The pickup hatch of a drinks machine is closed by a flat sheet that slides down to open. An upright guide on each side leads it. Widths count from the hatch's middle, heights from the sheet's lower edge when shut.

- Sheet: painted aluminium, 4 mm thick, 232 wide and 236 high, with 230 mm of travel. Its mid-thickness runs 6 mm in front of the mounting flange. A slider on a rail of its own carries the sheet from below its lower edge.
- The flange reaches from 6 to 318 mm in height. It has holes for M4 screws, driven from behind, 127 mm out at heights of 42 and 282 mm.
- A switch with an M5 × 0.5 barrel and 2.5 mm range on all metals must see the sheet's edge at 232 mm.
- Room: nothing closer than 110 mm to the middle; 28 mm of flange outward from there; 13 mm in front of the flange.
- Coffee and milk splashes, daily wiping, no grease.
- 480 a year, half left and half right.

With no grease and plenty of splashes, acetal suits: it slides dry on the painted sheet and does not corrode. The guide is sawn from a grooved 26 × 11 mm profile, so only holes remain to be made.

The groove is 4.6 mm wide for the 4 mm sheet, and 7 mm deep. The sheet enters it by 6 mm and keeps 1 mm at its edge, so it cannot jam sideways or slip out.

At 480 mm long, the guide reaches from 180 mm below the datum to 300 mm above it. The shut sheet is held over its full height, and the open one still over 186 mm. Those 186 mm hang free below the flange, where one newton at the end bends the acetal by about 0.5 mm. They only steady the open sheet; its slider holds it.

M4 threads lie at ±18 and ±222 mm from mid-length, and switch threads at ±172 mm. Each guide uses half of them. The pattern is symmetrical, so the same piece turned over fits the other side. The switch thread opens into the groove's floor, which puts the sensor about 1.3 mm from the sheet's edge.

CAD program (build123d, mm):

```python
"""Door guide, drawn for the side where x runs outward; y runs into the machine.

The origin lies on the flange's front face, 110 mm from the hatch's middle and halfway along the guide, which is 60 mm above the shut sheet's lower edge.
The constants count heights from the floor, where that edge is at 640.
"""

import math
from collections import namedtuple
from functools import cache
from build123d import *

X = Vector(1, 0, 0)
Y = Vector(0, 1, 0)
SIDES = (-1, 1)
PITCH = {2.5: 0.45, 3: 0.5, 4: 0.7, 5: 0.8, 6: 1, 8: 1.25, 10: 1.5, 12: 1.75}
TAP_DRILL = {2.5: 2.05, 3: 2.5, 4: 3.3, 5: 4.2, 6: 5, 8: 6.8, 10: 8.5, 12: 10.2}
DRILL_POINT = 0.5 / math.tan(math.radians(59))
Bore = namedtuple("Bore", "at along d depth tap tap_depth sink ream fine", defaults=(0, 0, 0, 0, 0))


def tapped(points, along, size, thread, fine=0):
    return [Bore(Vector(p), along, size - fine if fine else TAP_DRILL[size], thread + 3 * (fine or PITCH[size]), size, thread, fine=fine) for p in points]


def tapped_through(points, along, size, wall, fine=0):
    return tapped(points, along, size, wall + 2 * (fine or PITCH[size]), fine)


def facing(points, way):
    """Places at these points, each with its z along the given way."""
    return [Plane(origin=p, z_dir=way).location for p in points]


def lathe(profile):
    """A solid of revolution about z, from (radius, z) corners."""
    with BuildPart() as turned:
        with BuildSketch(Plane.XZ):
            Polygon(*profile, align=None)
        revolve(axis=Axis.Z)
    return turned.part


@cache
def drill_shape(d, depth, tap, tap_depth, sink, ream):
    r, start = (tap or ream or d) / 2, -1 if sink else 0
    mouth = [(sink / 2 - start, start), (r, sink / 2 - r)] if sink else [(r, 0)]
    step = [(r, tap_depth), (d / 2, tap_depth)] if tap else []
    return lathe([(0, start), *mouth, *step, ((ream or d) / 2, depth), (0, depth + d * DRILL_POINT)])


def drill(bores):
    """Cuts these holes in the part that is being built."""
    add([facing([b.at], b.along)[0] * drill_shape(*b[2:-1]) for b in bores], mode=Mode.SUBTRACT)


TUBE = 40
BAY_RAIL_Z = 626
SWITCH_D, SWITCH_FINE = 5, 0.5                              # the barrel of an inductive switch, M5 x 0.5
BAY_Y = (32, 272)
BAY_Z = (BAY_RAIL_Z + TUBE / 2, 958)
BAY_MIDDLE = sum(BAY_Z) / 2
DOOR = (232, 4, 236)
DOOR_Y = BAY_Y[0] - 8
DOOR_Z = 640
GUIDE, GUIDE_X, GUIDE_Z, GUIDE_GROOVE = (26, 11), 110, (460, 940), (7, 4.6)
GUIDE_SCREW_X, GUIDE_SCREW_Z = GUIDE_X + 17, [BAY_MIDDLE + s * 120 for s in SIDES]
GROOVE_Y = DOOR_Y + DOOR[1] / 2 - BAY_Y[0]
GUIDE_SECTION = [(0, 0), (0, GROOVE_Y + GUIDE_GROOVE[1] / 2), (GUIDE_GROOVE[0], GROOVE_Y + GUIDE_GROOVE[1] / 2), (GUIDE_GROOVE[0], GROOVE_Y - GUIDE_GROOVE[1] / 2),
                 (0, GROOVE_Y - GUIDE_GROOVE[1] / 2), (0, -GUIDE[1]), (GUIDE[0], -GUIDE[1]), (GUIDE[0], 0)]
GUIDE_LENGTH, GUIDE_MIDDLE = GUIDE_Z[1] - GUIDE_Z[0], sum(GUIDE_Z) / 2
SHUT_Z = DOOR_Z + DOOR[2] - 4                               # a switch in each guide sees the door's edge only when it is shut
DOOR_GUIDE_HOLES = (tapped_through([(GUIDE_SCREW_X - GUIDE_X, 0, s * (z - GUIDE_MIDDLE)) for s in SIDES for z in GUIDE_SCREW_Z], -Y, 4, GUIDE[1])
                    + tapped_through([(GUIDE[0], GROOVE_Y, s * (SHUT_Z - GUIDE_MIDDLE)) for s in SIDES], -X, SWITCH_D, GUIDE[0] - GUIDE_GROOVE[0], SWITCH_FINE))

with BuildPart() as guide:
    with BuildSketch():
        Polygon(*GUIDE_SECTION, align=None)
    extrude(amount=GUIDE_LENGTH / 2, both=True)
    drill(DOOR_GUIDE_HOLES)

result = guide.part
```
